This is a middle gear of a valve actuator's reducer. It turns freely on a fixed, hardened 2 mm pin, and steps the speed down by 4 on each side.

Heights are from the steel plate that holds the pin. It drives a 40-tooth wheel of module 0.7, profile shift -0.45, between 5.5 and 7.7 mm, on a centre distance of 17.5 mm. It is driven by a 10-tooth pinion of module 0.7, shift +0.45, between 7.8 and 11.3 mm, on the same 17.5 mm. Spacers end at 5.3 mm and start again at 10.7 mm. A shaft of 4.4 mm diameter passes 17.5 mm away. Other gears begin 11.2 mm above the plate.

Torque through it is up to 0.25 N m, in either direction. It gets grease once, at assembly. 100,000 a year.

The 10-tooth end settles the material. 0.25 N m at 3.5 mm radius is 71 N on teeth 2.2 mm wide: 71 / (2.2 x 0.7 x 0.3) = about 150 MPa. Acetal would strip, so the gear is steel.

Pressed powder makes pinion and wheel in one piece, with two lower punches and no tooth cutting. After hardening it is soaked in oil, which feeds the 2.1 mm bore.

Ten teeth would be undercut at the standard profile. A shift of +0.45 avoids it, and the 40-tooth wheel takes -0.45 to keep the centre distance. The pinion is 2.9 mm wide and the wheel 2.2 mm, 5.1 mm in all, so the gear has play between the spacers and meets both mates over 2.2 mm. The wheel's tips clear the passing shaft by 0.9 mm.

The part in CadQuery (millimetres):

```python
"""Second gear. z = 0 is the pinion's end face, 5.5 mm above the plate, and z points away from the plate."""

import math
import cadquery as cq

PRESSURE_ANGLE = 20
MEDIUM, SMALL_Z, WHEEL_Z, SHIFT = 0.7, 10, 40, 0.45
BACKLASH, TIP_CUT = 0.08, 0.1  # in modules; off each gear, and off the tips of those with a positive shift


def polar(centre, radius, angle):
    return (centre[0] + radius * math.cos(math.radians(angle)), centre[1] + radius * math.sin(math.radians(angle)))


SECOND_PINION_W = 2.9
SECOND_WHEEL_W = 2.2
GEAR_BORE = 2.1


def gear(module, teeth, shift=0):
    """Outline of involute teeth with round roots. Tooth 0 lies on +x."""
    alpha, pitch_r, step = math.radians(PRESSURE_ANGLE), module * teeth / 2, 360 / teeth
    base_r = pitch_r * math.cos(alpha)
    tip_r = pitch_r + module * (1 + shift - TIP_CUT * (shift > 0))
    root_r = pitch_r + module * (shift - 1.25)
    foot_r = root_r + 0.25 * module
    start_r = max(base_r, foot_r)

    def half_angle(r):
        roll = math.acos(min(1, base_r / r))
        return math.degrees((math.pi / 2 + 2 * shift * math.tan(alpha) - BACKLASH) / teeth + math.tan(alpha) - alpha - math.tan(roll) + roll)

    def at(r, angle):
        return polar((0, 0), r, angle)

    radii = [start_r + (tip_r - start_r) * f for f in (0, 0.1, 0.3, 0.6, 1)]
    foot = half_angle(foot_r)
    outline = cq.Workplane("XY").moveTo(*at(foot_r, -foot))
    for k in range(teeth):
        middle = k * step
        rising = [at(r, middle - half_angle(r)) for r in radii]
        falling = [at(r, middle + half_angle(r)) for r in reversed(radii)]
        if start_r > foot_r:
            outline = outline.lineTo(*rising[0])
        outline = (
            outline.spline(rising[1:], includeCurrent=True)
            .threePointArc(at(tip_r, middle), falling[0])
            .spline(falling[1:], includeCurrent=True)
        )
        if start_r > foot_r:
            outline = outline.lineTo(*at(foot_r, middle + foot))
        outline = outline.threePointArc(at(root_r, middle + step / 2), at(foot_r, middle + step - foot))
    return outline.close()


def pinion():
    return gear(MEDIUM, SMALL_Z, SHIFT)


def wheel():
    return gear(MEDIUM, WHEEL_Z, -SHIFT)


pinion_w = SECOND_PINION_W
wheel_w = SECOND_WHEEL_W

result = (
    pinion()
    .extrude(pinion_w)
    .union(wheel().extrude(wheel_w).translate((0, 0, pinion_w)))
    .cut(cq.Workplane("XY").circle(GEAR_BORE / 2).extrude(pinion_w + wheel_w))
)
```
